One hand-tightened piece has to clamp a pool cleaner's shroud on its barrel, keep the turning hose tube in, and guide it. From the shroud's top face, 64.6 to 69.5 mm across: the barrel's conical neck carries an O-ring of 58 x 2 mm at 2 mm and a two-turn ridge, 60 mm across, 4 mm in pitch and 0.92 mm high, from 6.5 mm, and ends at 17 mm; a washer of 43.3 x 55 mm on the tube's flange has its top at 24.5 mm; and the tube, 40 mm thick, has a journal of 42.8 mm from 63 to 67.5 mm. The hose pulls with 100 N, knocks press the journal sideways with about 300 N, and suction pulses shake it several times a second in chlorinated water; 50,000 a year are wanted at low tooling cost.

To keep an unscrewing core out of the mould, the thread is shallow enough to be pushed off. A ridge of 0.92 mm on a radius of 29 mm stretches the nut by 3 %, which PP bears. It overlaps the barrel's ridge by 0.77 mm over two turns, so 100 N press with only 0.35 MPa.

The nut is a tapered sleeve, 69 mm long, from 69.4 to 46.8 mm across. Its lower rim clamps the shroud. Just inside, a seat leaves 1.7 mm for the 2 mm O-ring, whose drag resists the pulses.

Sixteen inner ribs stand 1 mm above the washer and keep the tube in: 100 N on 16 x 1.4 x 5.1 mm is 0.9 MPa. The mouth, 43.3 mm wide, guides the journal with 0.25 mm of play; 300 N press there with about 1.8 MPa. Sixteen flutes outside give the hand its grip.

CAD program (CadQuery, mm):

```python
"""Nut. z runs up the tube's axis, and the shroud's top face lies at z = 202."""

import math
import cadquery as cq

END_PLAY = 0.6  # at the end of a stack of mouldings
CONE = 0.034  # barrel, thread and shroud narrow by this much a mm; their radii are given at z = 0
NUT_Z = 202
NECK_TOP = 219
THREAD_R, THREAD_PITCH, THREAD_TURNS, THREAD_Z = 37, 4, 2, 208.5  # a moulded thread like a jar's, 60 across where it starts
THREAD_DEPTH, THREAD_CREST, THREAD_FLANK, THREAD_PLAY = 0.92, 0.9, 30, 0.15
LOCK_CORD = 2
LOCK_Z = 203.2
LOCK_ROOM = 1.7
RIB = 1.8
SEAT_WALL = 2.4
WASHER_THICK, SWIVEL_PLAY, SWIVEL_END_PLAY = 1.5, 0.25, 1
TUBE_FLANGE_Z = NECK_TOP + SEAT_WALL + SWIVEL_END_PLAY
TUBE_FLANGE = 2.6
TUBE_LAND_R = 21.4
TUBE_LAND = 5.5
NUT_WASHER_Z = TUBE_FLANGE_Z + TUBE_FLANGE  # this washer bears when the hose pulls
NUT = [(34.7, NUT_Z), (33.2, 221), (30.3, 246), (27.4, 260), (23.4, 271)]
NUT_WALL, NUT_FLUTES, FLUTE_DEPTH, FLUTE_Z, FLUTE_SHARE = 3, 16, 0.9, 206, 0.62
NUT_BORE_R = TUBE_LAND_R + SWIVEL_PLAY
NUT_RIBS, NUT_RIB_R, NUT_RIB_Z = NUT_FLUTES, 22.4, NUT_WASHER_Z + WASHER_THICK + SWIVEL_END_PLAY


def cone(radius, z):
    """The point at z of a half section that narrows like the barrel."""
    return radius - CONE * z, z


def thread(crest, way, z):
    """A right-hand ridge that starts at this height, with its root outside (way 1) or inside (way -1) of its crest."""
    depth = THREAD_DEPTH + 0.4
    root, half = crest + way * depth, THREAD_CREST / 2 + depth * math.tan(math.radians(THREAD_FLANK))
    path = cq.Wire.makeHelix(THREAD_PITCH, THREAD_PITCH * THREAD_TURNS / math.cos(CONE), cone(crest, z)[0],
                             center=cq.Vector(0, 0, z), angle=-math.degrees(CONE))
    return (
        cq.Workplane("XZ")
        .polyline([cone(crest, z - THREAD_CREST / 2), cone(root, z - half), cone(root, z + half), cone(crest, z + THREAD_CREST / 2)])
        .close()
        .sweep(path, isFrenet=True)
    )


bottom, top, bore, seat = NUT[0][1], NUT[-1][1], THREAD_R + THREAD_PLAY, THREAD_R - THREAD_DEPTH + LOCK_ROOM
skin = cq.Edge.makeSpline([cq.Vector(*p) for p in NUT])
sections = []
for p in (skin.positionAt(t) for t in ((FLUTE_Z - bottom) / skin.Length(), 0.28, 0.52, 0.76, 1)):
    half, depth = FLUTE_SHARE * math.pi * p.x / NUT_FLUTES, FLUTE_DEPTH * min(1, (top - p.y) / 14) + 0.05
    floor = p.x - depth
    sections.append(
        cq.Workplane("XY", origin=(0, 0, p.y + 0.1))
        .spline([(floor * math.cos(a), floor * math.sin(a)) for a in ((0.6 - half) / p.x, 0, (half - 0.6) / p.x)])
        .lineTo(p.x + 0.6, half + 1)
        .lineTo(p.x + 0.6, -half - 1)
        .close()
        .val()
    )
flute = cq.Solid.makeLoft(sections)

inside = [cone(bore, NECK_TOP), (NUT[2][0] - NUT_WALL, NUT[2][1]), (NUT[3][0] - NUT_WALL, NUT[3][1] - 1), (NUT_BORE_R + 0.07, top - TUBE_LAND)]

flank, flank_top = 0.7, 0.7 + 0.01 * (top - NUT_RIB_Z)
rib = (
    cq.Workplane("XZ")
    .polyline([(NUT_RIB_R, NUT_RIB_Z), (inside[0][0] + 0.8, NUT_RIB_Z), (NUT[2][0] - 2, NUT[2][1]), (NUT[3][0] - 2, NUT[3][1]),
               (NUT_BORE_R + 0.2, top - TUBE_LAND)])
    .close()
    .extrude(RIB, both=True)
    .intersect(
        cq.Workplane("YZ")
        .polyline([(-flank, NUT_RIB_Z), (flank, NUT_RIB_Z), (flank_top, top), (-flank_top, top)])
        .close()
        .extrude(NUT[0][0])
    )
)

nut = (
    cq.Workplane("XZ")
    .moveTo(*cone(bore, LOCK_Z + LOCK_CORD + END_PLAY))
    .lineTo(*cone(seat, LOCK_Z + LOCK_CORD + 0.2))
    .lineTo(*cone(seat, bottom + 0.9))
    .lineTo(*cone(seat + 0.6, bottom))
    .lineTo(*NUT[0])
    .spline(NUT[1:], includeCurrent=True)
    .lineTo(NUT_BORE_R, top)
    .lineTo(*inside[-1])
    .spline(inside[-2::-1], includeCurrent=True)
    .close()
    .revolve(360, (0, 0, 0), (0, 1, 0))
)
# Done up, the ridge bears on the underside of the barrel's, and the nut's lower rim clamps the shroud on its seat
nut = nut.union(thread(bore - THREAD_DEPTH, 1, THREAD_Z - THREAD_CREST - (THREAD_DEPTH - THREAD_PLAY) * math.tan(math.radians(THREAD_FLANK)) - 0.03))
nut = nut.cut(cq.Workplane("XY").polarArray(0, 0, 360, NUT_FLUTES).eachpoint(lambda loc: flute.moved(loc)))
# The ribs' lower ends stand over the washer on the outer tube's flange, and keep the tube in
rib = rib.solids().val()
nut = nut.union(cq.Workplane("XY").polarArray(0, 180 / NUT_FLUTES, 360, NUT_RIBS).eachpoint(lambda loc: rib.moved(loc)))

result = nut
```
